Insulation that closes one stator slot of a 220 V motor. It keeps the wires off the tooth tips and away from the rotor. Radii are from the motor's axis.

- The slot is 4.2 mm wide at radius 18.3 mm. Each side opens outward at 10° to the slot's centreline.
- Inside that radius the tooth tips leave a mouth 2 mm wide, down to the bore at radius 17.5 mm. Nothing may enter the bore.
- A 0.2 mm liner covers the slot's sides from radius 18.4 mm outward. No gap may open between it and this part.
- Eighty wires of 0.53 mm press inward on it and need the slot's space.
- The core is 72 mm long; the end turns start 2.5 mm beyond each face.
- It goes in lengthwise with the coils. The stator is then varnished and baked. The motor trips at 130 °C.
- Needed: 72,000 a year, 18 a motor.

The slot's space belongs to the copper, so the barrier has to be thin and still leave no gap. I use 0.25 mm aramid paper, which stands the varnish oven, cut to strip and formed hot to a U.

The bend points toward the bore and rests on the tooth tips beside the mouth. A flat strip could bow into the mouth under the wires; an arch passes their push to the tips. Its crown dips 0.2 mm into the mouth and stays 0.57 mm outside the bore. The hollow side faces the wires, so they can fill it.

Two straight legs, 2 mm long, lie against the inside of the liner at the same 10°. A wire therefore has no straight path to the steel, and varnish bonds the overlap.

The wedge is 76 mm long. It covers the core's edges by 2 mm at each end and stops 0.5 mm short of the end turns.

CAD program (build123d, mm):

```python
"""Slot wedge."""

from math import cos, radians, sin
from build123d import *

STACK = 72
SLOTS, TOOTH = 18, 2.2
SLOT_ANGLE = radians(180 / SLOTS)
SLOT_APEX = TOOTH / 2 / sin(SLOT_ANGLE)
LINER = 0.2
CUFF = 2
WEDGE, WEDGE_LEG, WEDGE_CENTRE = 0.25, 2, 20.3  # U-shaped wedges rest on the tooth tips, and lap the liners by 3.5
WEDGE_R = (WEDGE_CENTRE - SLOT_APEX) * sin(SLOT_ANGLE) - LINER
WEDGE_FORM = (WEDGE_CENTRE, WEDGE_R, WEDGE, WEDGE_LEG, -1)


def flank(centre, r, along=0):
    """Where a round of radius r at centre meets a line parallel to a slot's side, or so far along that line."""
    return centre - r * sin(SLOT_ANGLE) + along * cos(SLOT_ANGLE), r * cos(SLOT_ANGLE) + along * sin(SLOT_ANGLE)


def make_lining(centre, outside, thick, leg, way):
    """A strip formed to a U in a slot; its bend lies outward (way 1) or toward the bore (-1)."""
    r = outside - thick / 2
    (x, y), (u, v) = flank(centre, r), flank(centre, r, -way * leg)
    with BuildPart() as lining:
        with BuildSketch(Plane.XY.offset(-CUFF)):
            with BuildLine():
                ThreePointArc((x, -y), (centre + way * r, 0), (x, y))
                for side in (1, -1):
                    Line((x, side * y), (u, side * v))
            trace(line_width=thick)
        extrude(amount=STACK + 2 * CUFF, dir=(0, 0, 1))
    return lining.part


result = make_lining(*WEDGE_FORM)
```
